We need 400,000 handles a year for hand snips, two per tool, the second simply turned over. Each carries a hard blade's tang and gives the hand something to squeeze.

Datum: blade pivot at the origin, x outward, y forward, tang centred on z = 0.

- Tang: 2.5 mm thick, 3.2 mm hole at (5.8, -21.3). It ends in a tongue 4.5 mm wide that points outward, 17° rearward of x, with its tip just past (21.6, -47).
- Return spring: axis y = -36.5, seated at x = 15. End coils are 7.2 mm across, the last one 7.9. It must not slip off the tang.
- A soft skin covers the back behind y = -42.
- A 3 mm strap rivet passes through the back at (18.5, -113).

The hand squeezes with 100 N at y = -90 and sometimes pulls outward with 50 N. Stay between x = 0 and 27. Sap and rain get everywhere.

A solid bar would be heavy, so this is a U of 1.5 mm S235 sheet, open inward. It is blanked, pressed, trimmed, pierced and painted.

The nose narrows to two flat ears 2.65 mm apart, which the rivet closes on the tang. Both have a 3.2 mm hole. Behind them the U widens to about 11 mm for the palm, and its walls flare by 3° to leave the punch.

A rivet alone would let the handle swing. The tongue therefore passes through a 4.5 × 2.7 mm window, and the floor is staked onto it. The tongue carries 6,870 N mm / 22 mm = 312 N, or 83 MPa on the sheet. Bending at the window is about 70 MPa, far below yield.

After the spring goes in, both rims are dented until they touch the 7.2 mm coils. The 7.9 mm last coil is then trapped behind them.

Everything is symmetrical about z = 0, so one part fits either side. The strap's hole is in both.

The part in CadQuery (millimetres):

```python
"""Handle."""

import math
import cadquery as cq

STRIP = 2.5
TANG_RIVET = (5.8, -21.3)
RIVET_HOLE = 3.2
SPRING_Y = -36.5
TENON_AT = cq.Location((21.6, -47, 0), (0, 0, 1), -17)
TENON_L = 4.5
TENON_ROOT = 2.3
SHEET, FLARE, SLANT, DRAW_DEPTH = 1.5, 3, 17, 26  # the sheet bears 200 N on the grips at 0.6 of its yield
NOSE_PLAY = 0.15  # the ears are drawn as pressed; the rivet closes them on the tang
NOSE_R = (STRIP + NOSE_PLAY) / 2 + SHEET  # the nose is flat right out to its back
NOSE = [(-9.5, 11.5, 0, NOSE_R, SLANT), (-24, 21.1, 10.3, NOSE_R, SLANT)]
SHOULDER = [(-27, 22.9, 11.2, 3.5, 14), (-30.5, 24.3, 11.9, 4.6, 10), (-34.5, 24.8, 12.1, 5.2, 5)]
LEG = [(-38.5, 24.3, 11.8, 5.3, 0), (-43, 22.9, 11.1, 5.3, 0), (-48, 21.3, 10.1, 5.4, 0), (-54, 19.7, 9.4, 5.5, 0), (-60, 18.9, 9.3, 5.6, 0),
       (-68, 18.9, 9.8, 5.7, 0), (-79, 19.4, 11, 5.7, 0), (-90, 20, 12.2, 5.7, 0), (-101, 20.3, 13.1, 5.6, 0), (-110, 20.1, 13.3, 5.6, 0),
       (-118, 19.3, 13.2, 5.3, 0), (-124, 18.2, 13, 4.6, 0)]
NOSE_CORNER, EAR = (15, -14.8), [(0.3, -15.4, 2.5), (0.3, -25.9, 2.5), (10.3, -27.4, 1.5)]
HANDLE_END = -123.5
WINDOW_W = STRIP + 0.2  # for the tang's tenon, under the grip
DENT_X, DENT_R = 12.3, 2.5  # both rims are dented onto the spring once it is in, ahead of its wider last coil
END_D = 7.2
STRAP_AT = cq.Location((21, -113.5, 0), (0, 0, 1), -7)
BARE_AT = STRAP_AT * cq.Location((-2.5, 0, 0), (0, 1, 0), 90)


def row_plane(row):
    """A row's plane: its origin is on the back of the steel, x points outward and y up."""
    y, back, _, _, slant = row
    c, s = math.cos(math.radians(slant)), math.sin(math.radians(slant))
    return cq.Plane(origin=(back, y, 0), xDir=(c, s, 0), normal=(s, -c, 0))


def u_points(row, out, depth):
    """The U that lies `out` outside the steel's face and ends `depth` from its back: rim, tangent, back, tangent, rim."""
    radius, flare = row[3], math.radians(0 if row in NOSE else FLARE)
    c, s = math.cos(flare), math.sin(flare)
    tx, ty = -radius + s * (radius + out), c * (radius + out)
    rx, ry = tx - c * (depth - radius), ty + s * (depth - radius)
    return [(rx, ry), (tx, ty), (out, 0), (tx, -ty), (rx, -ry)]


def channel(out, depth):
    """The solid within the handle's U, `out` outside the steel's face; it has a crease where the flat nose ends."""
    sections = []
    for row in NOSE + SHOULDER + LEG:
        points = u_points(row, out, depth)
        section = (
            cq.Workplane(row_plane(row))
            .moveTo(*points[0])
            .lineTo(*points[1])
            .threePointArc(points[2], points[3])
            .lineTo(*points[4])
            .close()
        )
        sections.append(section.val())
    nose = cq.Workplane(obj=cq.Solid.makeLoft(sections[:2]))
    return nose.union(cq.Workplane(obj=cq.Solid.makeLoft(sections[1:])))


# The pressed U
outside, inside = channel(0, DRAW_DEPTH), channel(-SHEET, DRAW_DEPTH + 2)
for side in (1, -1):
    dent = cq.Workplane("YZ", origin=(DENT_X, SPRING_Y, side * (END_D / 2 + SHEET + DENT_R)))
    outside = outside.cut(dent.sphere(DENT_R))
    inside = inside.cut(dent.sphere(DENT_R + SHEET))

# the trim line
rim = [(x, y - (back - x) * math.tan(math.radians(slant))) for y, back, x, _, slant in SHOULDER + LEG]
front = (2 * NOSE_CORNER[0] - EAR[0][0], 2 * NOSE_CORNER[1] - EAR[0][1])
plan = (
    cq.Workplane("XY", origin=(0, 0, -10))
    .moveTo(*rim[-1])
    .lineTo(front[0], rim[-1][1])
    .lineTo(*front)
    .lineTo(*EAR[0][:2])
    .lineTo(*EAR[1][:2])
    .lineTo(*EAR[2][:2])
    .spline(rim, includeCurrent=True)
    .wire()
    .extrude(20)
)
for x, y, radius in EAR:
    plan = plan.edges(cq.selectors.NearestToPointSelector((x, y, 0))).fillet(radius)

shell = outside.cut(inside).intersect(plan)
shell = shell.cut(cq.Workplane("XZ", origin=(0, HANDLE_END, 0)).rect(60, 40).extrude(10))
shell = shell.cut(cq.Workplane("XY").center(*TANG_RIVET).circle(RIVET_HOLE / 2).extrude(10, both=True))
# for the strap's rivet; in the left handle it keys the grip
shell = shell.cut(cq.Workplane(cq.Plane(BARE_AT)).circle(RIVET_HOLE / 2).extrude(10, both=True))

result = shell.cut(cq.Workplane(cq.Plane(TENON_AT)).box(2 * TENON_ROOT, TENON_L, WINDOW_W))
```
